The motor of a gearbox drives its first stage through this small pinion, at 10:1 in a fixed ring of 108 teeth. Take its front end as datum: three planets with 48 teeth, module 0.4, 20° and profile shift -0.3 lie from 0 to 6.4 mm, with axes 12 mm off centre. The motor shaft, 8 mm thick and of soft stainless steel, begins at 7.6 mm and has a reamed 3.5 mm hole, 12 mm deep. The pinion must run true with the shaft and pass 1.02 N·m both ways without slipping. A ball bearing with an 8 mm bore is fitted over it afterwards, and the motor is then fed blind into the planets. The gears run in grease; 20,000 pinions are needed a year.

The ratio gives 108 / 9 = 12 teeth. So few would be undercut by the hob, and a shift of +0.3 just prevents it. With the planets' -0.3 the centre distance stays at 12 mm. The tips are 5.84 mm across, well inside the bearing's 8 mm bore, and are chamfered by 0.5 mm at the front to find their way between the planets.

Behind the teeth is a 10 mm shank with two jobs kept apart. Its end is ground to 3.51 mm and centres the pinion in the hole. The part next to the teeth starts from a 3.52 mm blank and carries a straight knurl, which cuts into the softer shaft and takes the torque. The knurl has a pitch of 0.4 mm and its crests rise to 3.7 mm; the model shows only the blank.

A 0.7 mm wide groove lets the knurl run out. At 3.3 mm it is the weakest section, and 1.02 N·m gives 145 MPa there in shear. Case-hardened 16MnCr5 suits both teeth and knurl.

The model, in OpenSCAD:

```openscad
// First sun.

$fn = 96;
eps = 0.01;

LEAD = 0.3;
MODULE = 0.4;
PRESSURE_ANGLE = 20;
BACKLASH = 0.03;
TEETH = 12;
SHIFT = 0.3;
SUN_LEAD = 0.5;
// of the first sun; its ground end centres it
SHANK_D = 3.5;
SHANK_L = 10;
SHANK_PRESS = 0.01;
RELIEF_W = 0.7;
RELIEF_DEPTH = 0.1;
KNURL_BLANK_D = 3.52;
KNURL_L = 5;
SUN_1_L = 7.6;

tip_radius = MODULE * (TEETH / 2 + 1 + SHIFT);
root_radius = MODULE * (TEETH / 2 - 1.25 + SHIFT);
pitch = 360 / TEETH;

function polar(r, angle) = r * [cos(angle), sin(angle)];

function involute(a) = tan(a) * 180 / PI - a;

// Degrees from the tooth's middle to its flank, at radius r
function flank_angle(r) =
    let (
        pitch_radius = MODULE * TEETH / 2,
        base = pitch_radius * cos(PRESSURE_ANGLE),
        thickness = MODULE * (PI / 2 + 2 * SHIFT * tan(PRESSURE_ANGLE)) - BACKLASH
    )
    thickness / 2 / pitch_radius * 180 / PI
        + involute(PRESSURE_ANGLE) - involute(acos(min(base / r, 1)));

// The smooth curve through points i to j, at t; it meets point k at t = k
function curve(p, t, i, j) =
    i == j ? p[i]
    : ((j - t) * curve(p, t, i, j - 1) + (t - i) * curve(p, t, i + 1, j)) / (j - i);

// Points up one flank, with the middle of the gap on +x
function flank(inner, outer, steps = 4, facets = 24) =
    let (p = [for (k = [0 : steps])
        let (r = inner + (outer - inner) * k / steps)
        polar(r, flank_angle(r) - pitch / 2)])
    [for (n = [0 : facets]) curve(p, n * steps / facets, 0, steps)];

// The gap between two teeth, open beyond their tips
module gap() {
    side = flank(root_radius, tip_radius + MODULE / 4);
    last = len(side) - 1;
    foot = pitch / 2 - flank_angle(root_radius);
    polygon([
        for (n = [last : -1 : 0]) side[n],
        for (n = [1 : 7]) polar(root_radius, foot * (n / 4 - 1)),
        for (p = side) [p[0], -p[1]],
        [tip_radius + 1, 0]
    ]);
}

shank_r = (SHANK_D + SHANK_PRESS) / 2;
relief_r = SHANK_D / 2 - RELIEF_DEPTH;

SUN_1_OUTLINE = [
    // the tips are chamfered to find their way between the planets
    [tip_radius - SUN_LEAD, 0],
    [tip_radius, SUN_LEAD],
    [tip_radius, SUN_1_L],
    // run-out of the knurl
    [relief_r, SUN_1_L],
    [relief_r, SUN_1_L + RELIEF_W],
    [KNURL_BLANK_D / 2, SUN_1_L + RELIEF_W],
    [KNURL_BLANK_D / 2, SUN_1_L + KNURL_L - LEAD],
    [shank_r, SUN_1_L + KNURL_L],
    [shank_r, SUN_1_L + SHANK_L - LEAD],
    [shank_r - LEAD, SUN_1_L + SHANK_L]
];

difference() {
    rotate_extrude()
        polygon([[0, 0], each SUN_1_OUTLINE, [0, SUN_1_L + SHANK_L]]);
    translate([0, 0, -eps])
        linear_extrude(SUN_1_L + 2 * eps)
            for (k = [0 : TEETH - 1])
                rotate((k + 0.5) * pitch)
                    gap();
}
```
